- Carries the upright pin of a trailing caster on a field robot, free to turn all round.
- Datum: upper face of the lower mounting plate, on the pin's axis, z up.
- Mounting plates: 3 mm sheet, at z 0 and z 101, each with a 72.4 hole and four M8 holes on a 90 circle at 45 degrees. Side walls stand 222 apart. The frame's rear rail, 100 square, also lies between the plates, under a 1 mm shim; its face is 65 behind the axis.
- Bearings: two 30206 taper rollers, 30 x 62 x 17.25. The pin's shoulder meets the lower cone at z 9; its nut presses the upper cone at z 99.25.
- Shaft seal 40 x 62 x 7 at the bottom. A cap on the upper plate presses an O-ring 64 x 2.5 onto this part's upper end face.
- Load: 2.4 kN on the wheel, bumps included, 255 mm behind the axis.
- Mud and washing. 10 a year.

The wheel load makes 2.4 kN x 0.255 m = 612 Nm. The two bearings stand back to back, so their load centres lie about 14 mm beyond the shoulders, 84 mm apart, and each takes about 7.3 kN sideways. That wants stiff, well-aligned seats, so the housing is one piece of C45 turned from bar. A casting would need a pattern for ten pieces a year.

Each cup is pressed in from its own end against a shoulder, at z 26.25 and z 82, with a 55 mm bore between. The shoulders lie inside the pair, so the cups stand back to back and the nut on the pin sets both. The seats are 61.97 mm, a press fit, and the lower one runs on to take the seal.

The body is 101 mm high and fills the space between the plates. A 72 mm spigot, 2.5 mm long, centres it in each. At 110 mm outside there is 6 mm of metal outside the M8 threads and 10 mm between them and the cups. The part is zinc plated.

The part in CadQuery (millimetres):

```python
"""Swivel housing."""

import cadquery as cq

PITCH = {3: 0.5, 4: 0.7, 5: 0.8, 6: 1, 8: 1.25, 10: 1.5, 12: 1.75, 14: 2, 16: 2, 20: 1.5, 22: 1.5, 25: 1.5, 28: 1.5, 40: 1.5}
EDGE = 0.5  # lead-in on turned ends and bores
RAIL = 100
SHIM_T = 1  # the rear rail goes between the mounting plates with this much play; a shim of 0.5, 1 or 1.5 fills it
HOUSING_D, HOUSING_SPIGOT_D, HOUSING_SPIGOT, HOUSING_BORE, HOUSING_CIRCLE, HOUSING_THREAD = 110, 72, 2.5, 55, 90, 19
HOUSING_HEIGHT = RAIL + SHIM_T
CUP_SEAT_D, CUP_ZS = 61.97, (26.25, 82)  # the cups' shoulders above the housing's lower face


def tapped_hole(thread, depth):
    """A blind thread down from z = 0: four pitches of core hole under it, and the drill's point."""
    core, floor = (thread - PITCH[thread]) / 2, depth + 4 * PITCH[thread]
    return (
        cq.Workplane("XZ")
        .polyline([(0, 0), (thread / 2, 0), (thread / 2, -depth), (core, -depth), (core, -floor), (0, -floor - 0.6 * core)])
        .close()
        .revolve(360, (0, 0), (0, 1))
    )


low, high = -HOUSING_SPIGOT, HOUSING_HEIGHT + HOUSING_SPIGOT
spigots = cq.Workplane("XY", origin=(0, 0, low)).circle(HOUSING_SPIGOT_D / 2).extrude(high - low)
housing = (
    cq.Workplane("XY")
    .circle(HOUSING_D / 2)
    .extrude(HOUSING_HEIGHT)
    .faces("<Z or >Z")
    .edges()
    .chamfer(EDGE)
    .union(spigots)
    .faces(">Z")
    .workplane(origin=(0, 0, high))
    .cboreHole(HOUSING_BORE, CUP_SEAT_D, high - CUP_ZS[1])
    .faces("<Z")
    .workplane(origin=(0, 0, low))
    .hole(CUP_SEAT_D, CUP_ZS[0] - low)
    .faces("<Z or >Z")
    .edges()
    .chamfer(EDGE)
)

thread = tapped_hole(8, HOUSING_THREAD).val()
threads = cq.Workplane("XY").polarArray(HOUSING_CIRCLE / 2, 45, 360, 4).eachpoint(lambda loc: thread.moved(loc))
housing = housing.cut(threads.translate((0, 0, HOUSING_HEIGHT))).cut(threads.rotate((0, 0, 0), (1, 0, 0), 180))

result = housing
```
